We need a part to hold the gearmotor on the outside of a conveyor's side plate, which is only 1.5 mm steel. The datum is the drive shaft's axis, on the plate's outer face.

The side plate has a 28 mm hole for the shaft and two 10.5 mm holes level with it, 71 mm apart. M10 screws through these also hold the bearing on the inside, where their nuts are. The gearhead's flat face covers everything within 45 mm of the axis. Its flange is 10 mm thick with four 6.6 mm holes on a 68 mm square, and it must come off from outside with the bearing left in place. The shaft's key starts 18 mm out from the side plate and must lie wholly inside the gearhead.

The motor weighs 4.7 kg and reacts 20 N m. It is wiped down with water. Build rate: 300 a year.

Thin sheet can't hold threads for the gearhead, so a 12 mm plate of 6061 does, milled and anodised. Four M6 holes on the 68 square take the flange screws with 10 mm of thread. The torque puts only 20 / (4 · 0.048) = 104 N on each.

The M10 bearing screws pass through the same plate, which clamps plate, sheet and bearing into one stack. The gearhead lies over their heads, so they must be flush: countersunk to 22.4 mm, with about 6 mm of metal left below. That sets the width. The countersinks reach 46.7 mm from the axis and would break out of a plate as wide as the gearhead, so it is 96 by 90.

At 12 mm thick the plate also leaves the gearhead 6 mm short of the key's start, so the key is fully covered. A 28 mm hole clears the shaft.

The model, in CadQuery:

```python
"""Motor plate. It lies on the side plate at z = 0, under the rear bearing's screws; the gearhead is screwed to it from outside."""

import cadquery as cq

BEARING_BOLTS = 71
GEARHEAD_W = 90
MOTOR_BOLTS = 68
MOTOR_PLATE_L = 96
MOTOR_PLATE_T = 12
SHAFT_HOLE = 28
M10_SINK = 22.4  # ISO 10642

plate = (
    cq.Workplane("XY")
    .box(MOTOR_PLATE_L, GEARHEAD_W, MOTOR_PLATE_T, centered=(True, True, False))
    .edges("|Z")
    .fillet(6)
    .faces(">Z")
    .workplane(origin=(0, 0, 0))
    .tag("top")
    .hole(SHAFT_HOLE)
    .workplaneFromTagged("top")
    .rarray(MOTOR_BOLTS, MOTOR_BOLTS, 2, 2)
    .hole(6)
    .workplaneFromTagged("top")
    .rarray(BEARING_BOLTS, 1, 2, 1)
    .cskHole(10.5, M10_SINK, 90)
)

result = plate
```
